A steel strap, 50 mm wide, crosses 8 mm above the lid of a robot's 14 kg battery, and this part, glued to the strap's underside, fills the gap so that the battery is held down without rattling. From the middle of the strap, nuts sit on its underside 81 mm to each side, with screw tips that reach 4 mm down, and the lid is solid out to 132 mm, where wells for the handles begin. 800 a year are wanted.

To hold the battery, the cushion must be thicker than its gap. I make it 9 mm for 8 mm of space, so the strap springs up slightly and keeps pressing on the lid as the rubber settles.

It is a flat pad, die-cut from EPDM sheet. A length of 240 mm ends 12 mm short of the handle wells on each side, so all of it bears on solid lid and the handles stay free. A width of 44 mm keeps it 3 mm inside the strap's edges.

The nuts and screw tips would otherwise press into the rubber and lift the strap. Two 14 mm holes, 81 mm from the middle, make room for them, and the tips end 4 mm above the battery. The corners have a 5 mm radius, so they don't start to peel.

The model, in CadQuery:

```python
"""Strap cushion."""

import math
import cadquery as cq

WALL = 3
DECK_Z = 256
ACCESS_R = 313
NOTCHES = 12
SHEET = 2
TRAY_T = 4
TRAY_Z = 117
BATTERY = (420, 136, 116)
MAT_T = 6
STRAP_W = 50
CUSHION_L = 240
SIDES = (1, -1)


def sin(a):
    return math.sin(math.radians(a))


def cos(a):
    return math.cos(math.radians(a))


def polar(r, a, c=(0, 0)):
    return (c[0] + r * cos(a), c[1] + r * sin(a))


def circle_of(d, count, start=0, c=(0, 0)):
    return [polar(d / 2, start + 360 * k / count, c) for k in range(count)]


DECK_UNDER = DECK_Z - WALL
TRAY_TOP = TRAY_Z + TRAY_T
ACCESS_HOLES = circle_of(2 * ACCESS_R, NOTCHES, 180 / NOTCHES)
SHELL_HOLES = [(s * x, -y) for x, y in (ACCESS_HOLES[0], ACCESS_HOLES[2]) for s in SIDES]
STRAP_H = DECK_UNDER - TRAY_TOP
STRAP_NUTS = [(x, 0) for x, y in SHELL_HOLES[2:]]
CUSHION_T = STRAP_H - SHEET - MAT_T - BATTERY[2]


cushion = (
    cq.Workplane("XY")
    .box(CUSHION_L, STRAP_W - 6, CUSHION_T + 1, centered=(True, True, False))  # the strap springs by 1, and presses the battery down
    .edges("|Z")
    .fillet(5)
    .faces(">Z")
    .workplane(origin=(0, 0, 0))
    .pushPoints(STRAP_NUTS)
    .hole(2 * 7)
)

result = cushion
```
